Two folding handles lift a tower of frozen samples. They face each other on its top plate, and this is one of them.

Datum: the handle's pivot axis, y toward the middle of the plate.
- The pivot runs in a straight saddle 98 mm long, open at both ends and 3.3 mm high inside, which is laid over the handle and then fixed.
- The second handle's axis is at y = 110. Both fold inward and must not touch.
- Folded, the handle rests on an edge at y = 23, 5 mm above the plate, which extends 60 mm to each side of the middle.
- A gloved hand covers about 85 mm of the grip.
- With both handles in one fist they lean at 33° to the plate. The pull along this one is then 74 N in use and 207 N in the test, after which it must not stay bent.
- It must turn freely from -196 to +20 °C. Quantity: 3,000 a year.

A bail of 3 mm wire fits the saddle with 0.3 mm to spare and needs only a wire bender. The saddle is laid on from above, so the ends can simply turn in toward each other, with no weld. They stop 1 mm apart and butt under load, which keeps the bends off the saddle's mouths.

The width is 110 mm on centre lines. With 6 mm bends this leaves 98 mm straight, as long as the saddle and enough for the glove. The legs reach 49 mm. Folded at 12°, the grip lies at y = 48, so the two handles stay 11 mm apart.

At 74 N the grip sees 74 × (220 − 85) / 8 / 2.65 = 470 MPa, with its corners taken as pinned. Annealed stainless would stay bent, so the wire is spring-hard 301. At 207 N the same sum gives 1,300 MPa. The stiff corners lower that, but the test has to confirm it.

CAD program (CadQuery, mm):

```python
"""Handle. A bail that lies flat and pivots about x."""

import cadquery as cq

WIRE = 3
WIRE_R = 6  # centre line
BAIL_CHAMFER = 0.5
BAIL_W, BAIL_REACH = 110, 49
BAIL_GAP = 1  # between its turned-in ends, which butt under load and keep the bends off the saddle

x, y = BAIL_W / 2, BAIL_REACH

path = (
    cq.Workplane("XY")
    .moveTo(BAIL_GAP / 2, 0)
    .lineTo(x - WIRE_R, 0)
    .tangentArcPoint((x, WIRE_R), relative=False)
    .lineTo(x, y - WIRE_R)
    .tangentArcPoint((x - WIRE_R, y), relative=False)
    .lineTo(-x + WIRE_R, y)
    .tangentArcPoint((-x, y - WIRE_R), relative=False)
    .lineTo(-x, WIRE_R)
    .tangentArcPoint((-x + WIRE_R, 0), relative=False)
    .lineTo(-BAIL_GAP / 2, 0)
    .wire()
)

result = (
    cq.Workplane("YZ", origin=(BAIL_GAP / 2, 0, 0))
    .circle(WIRE / 2)
    .sweep(path)
    .faces("%PLANE")
    .edges()
    .chamfer(BAIL_CHAMFER)
)
```
